Flasks pass through an opening in a clean chamber's wall. This sliding gate shuts the opening between transfers.

Datum: the centre of the slide's carriage face, which looks down.
- Carriage: 64 x 60 mm, four M5 threads in a 46 square.
- Opening: 260 wide along the travel, 130 high, its centre 159 below the face.
- Wall: its face lies 30 to one side of the datum, flush with the carriage's edge.
- Seal: a soft EPDM lip round the opening, 0.9 thick and 6.3 long, leans outward and touches the gate along a 277 x 147 frame. The gate's sealing side lies 36 from the datum, on the side away from the wall, where it presses the lip in by 1 mm.
- Travel: 300, level and parallel to the wall. Seen from the wall, the gate closes to the left. Open, the gate must leave the whole opening free.
- Drive force 130 N.
- Keeps clean air in; it need not be gas-tight. Wiped with alcohol.
- One per machine, ten machines a year.

One sheet can be both hanger and gate, so there is no joint to align, only the fold. I laser-cut 3 mm stainless 304 and fold it once at a right angle. Half a degree of error there moves the gate by 2 mm at the lip's lower side, 232 below the carriage, which is twice the lip's compression. So I check the fold and correct it until the inner face at that height lies 36 ± 0.5 from the carriage's centre.

The level part has four 5.5 mm holes for the carriage. The hanging part has its inner face 36 from the carriage's centre, on the seal's plane.

It is 292 wide. The flat of its sealing side takes 284 of that, and covers the lip's frame by 3.5 mm on each side; the other 8 mm are a lead-in. Fully open, its edge stands 300 - 150 - 130 = 20 mm clear of the opening. It hangs 246 down, 22 past the opening's lower edge, so height errors of the slide do not uncover the lip.

Each time it closes, the gate runs sideways into the lip, which stands 1 mm into its path and leans towards it. A square edge could fold the lip in or cut it. So the edge that leads when it closes has a smooth bevel on the sealing side, 2 deep over its last 8 mm. With the fold 0.5 mm off, the lip stands 1.5 mm into the path, and the edge still passes over its tip with 0.5 mm to spare. I mill the bevel before the fold, polish it, and round the 1 mm edge that it leaves.

Stiffness matters because the sheet is held only at the top, and there only over the carriage's 64 mm. Counting no more than that width, I = 64 x 3³ / 12 = 144 mm⁴. Each 10 N at the opening's centre then moves the gate there by 0.6 mm at most, with the bending of the level part, and by 1.0 mm at the lip's lower side. The lip is soft: with a modulus of about 4 MPa, pressed in by 1 mm, it pushes back with some 0.005 N/mm, or 4 N over its 848 mm. That moves the gate by 0.4 mm at most, against the 0.5 mm of lip compression that the fold's tolerance leaves at worst. No ribs are needed at this length.

The model, in CadQuery:

```python
"""Wall gate, drawn upside down: the carriage's face lies on z = 0 with its centre at the origin, x runs along the travel, the way the gate closes, and the hanging part stands up."""

import cadquery as cq

CLEAR = {3: 3.4, 4: 4.5, 5: 5.5, 6: 6.6, 8: 9, 10: 11, 12: 13.5}
TUBE = 60
GATE_BEAM_Z = 1270
TRANSFER_Y = 480
TRANSFER_Z = 970
TRANSFER_OPENING = (260, 130)
SLIDE_WIDTH = 60
SLIDE_HEIGHT = 76
SLIDE_PATTERN = 46
GATE_OFF = 36
GATE_T = 3
GATE_LAP = 12
GATE_LEAD_IN = (8, 2)  # length and depth of the bevel at the edge that leads when the gate closes

TRANSFER_OPENING_AT = (TRANSFER_Z + 25, TRANSFER_Y)
wide = TRANSFER_OPENING[0]
leading = wide / 2 + GATE_LAP  # edges of the flat that seals
trailing = -leading
long, deep = GATE_LEAD_IN
drop = GATE_BEAM_Z - TUBE / 2 - SLIDE_HEIGHT - TRANSFER_OPENING_AT[0] + TRANSFER_OPENING[1] / 2

height = drop + GATE_LAP
edge = -SLIDE_WIDTH / 2 + 1
bend = GATE_OFF - GATE_T  # where the flat ends and the bend starts

gate = (
    cq.Workplane("YZ", origin=(trailing, 0, 0))
    .moveTo(edge, 0)
    .lineTo(bend, 0)
    .tangentArcPoint((GATE_OFF + GATE_T, 2 * GATE_T), relative=False)
    .lineTo(GATE_OFF + GATE_T, height)
    .lineTo(GATE_OFF, height)
    .lineTo(GATE_OFF, 2 * GATE_T)
    .tangentArcPoint((bend, GATE_T), relative=False)
    .lineTo(edge, GATE_T)
    .close()
    .extrude(leading + long - trailing)
)

gate = (
    gate.copyWorkplane(cq.Workplane("XY"))
    .rarray(SLIDE_PATTERN, SLIDE_PATTERN, 2, 2)
    .circle(CLEAR[5] / 2)
    .cutBlind(GATE_T)
)

bevel = (  # from just past the bend to the free end
    cq.Workplane("XY")
    .workplane(offset=3 * GATE_T)
    .polyline([(leading, GATE_OFF), (leading + long, GATE_OFF), (leading + long, GATE_OFF + deep)])
    .close()
    .extrude(height)
)

result = gate.cut(bevel)
```
